Design the blade of a small water wheel that drives a pool cleaner. Six blades sit on a drum, 42 mm across and 40 long. Each slides endways into a keyhole: a round hole centred 18 mm from the axis, 4.2 mm wide at mid-length and 4.6 at the ends, with a slot outward, 2.3 mm wide at mid-length and 2.7 at the ends. Ahead of each slot, in the sense of rotation, a rigid rib reaches out to radius 30.

A water jet, 20 mm wide and centred at radius 32, pushes the blade toward its rib with 5 N at 300 rpm and with 10 N when stalled. The chamber is 103 mm across and 42 wide; its top is flat round the outlet, 47.5 mm from the axis. Nuts and twigs up to 19 mm come in with the jet and must get past without stopping the wheel. Pool water, some sand; 90,000 blades a year.

The blade must be stiff toward the jet and yield to a nut. The rib already gives the stiffness, so the blade itself can be soft: TPU of 80 Shore A, a polyether grade for the pool water, injection moulded. Its modulus is near 12 MPa, and the section's second moment is 40 x 2.4³ / 12 = 46 mm⁴. To clear a 19 mm nut, the 22 mm outside the drum must fold about 20 mm aside, which takes roughly 3 x 12 x 46 x 20 / 22³ = 3 N at the tip. A 95 Shore A grade, about four times as stiff, would need 12 N and stop the wheel, as the stalled jet gives only 10 x 32 / 43 = 7 N there.

From the keyhole to radius 30 it is straight and lies against the rib. Beyond that it curves back by 12° to a tip at radius 43. The curve forms a cup that faces the jet, and covers the jet's whole width between radii 22 and 42. When debris holds the tip, the blade bends away from its rib and lets the lump by. The tip stays 8.5 mm off the chamber's round wall and 4.5 mm off its flat top, so small pieces pass there without bending it, and each end stays 1 mm off its side.

The blade is 2.4 mm thick with a 4.4 mm bead at its root. Both are slightly larger than the keyhole at mid-length and smaller at its ends, so the blade slides in easily and is gripped in the middle. The section is the same over all 40 mm.

The model, in CadQuery:

```python
"""Rotor vane. Soft: the jet presses it against its backing rib, and it folds back from a nut or twig with under 5 N at its tip"""

import math
import cadquery as cq

ROTOR_R = 43
ROTOR_HALF = 20
VANE_T = 2.4
VANE_ROOT_R = 18
VANE_BEAD = 4.4
VANE_SWEEP = 12
BACKING_R = 30


def polar(at, radius, degrees):
    return (at[0] + radius * math.cos(math.radians(degrees)), at[1] + radius * math.sin(math.radians(degrees)))


tip = polar((0, 0), ROTOR_R - VANE_T / 2, -VANE_SWEEP)

# The blade's centreline bends about (BACKING_R, -bend_r), tangent to its straight root
bend_r = ((tip[0] - BACKING_R) ** 2 + tip[1] ** 2) / (-2 * tip[1])
tip_angle = math.degrees(math.atan2(tip[1] + bend_r, tip[0] - BACKING_R))

blade = (
    cq.Workplane("XY")
    .moveTo(VANE_ROOT_R, VANE_T / 2)
    .lineTo(BACKING_R, VANE_T / 2)
    .tangentArcPoint(polar(tip, VANE_T / 2, tip_angle), relative=False)
    .tangentArcPoint(polar(tip, -VANE_T / 2, tip_angle), relative=False)
    .tangentArcPoint((BACKING_R, -VANE_T / 2), relative=False)
    .lineTo(VANE_ROOT_R, -VANE_T / 2)
    .close()
    .extrude(ROTOR_HALF, both=True)
)

bead = cq.Workplane("XY").center(VANE_ROOT_R, 0).circle(VANE_BEAD / 2).extrude(ROTOR_HALF, both=True)

result = blade.union(bead)
```
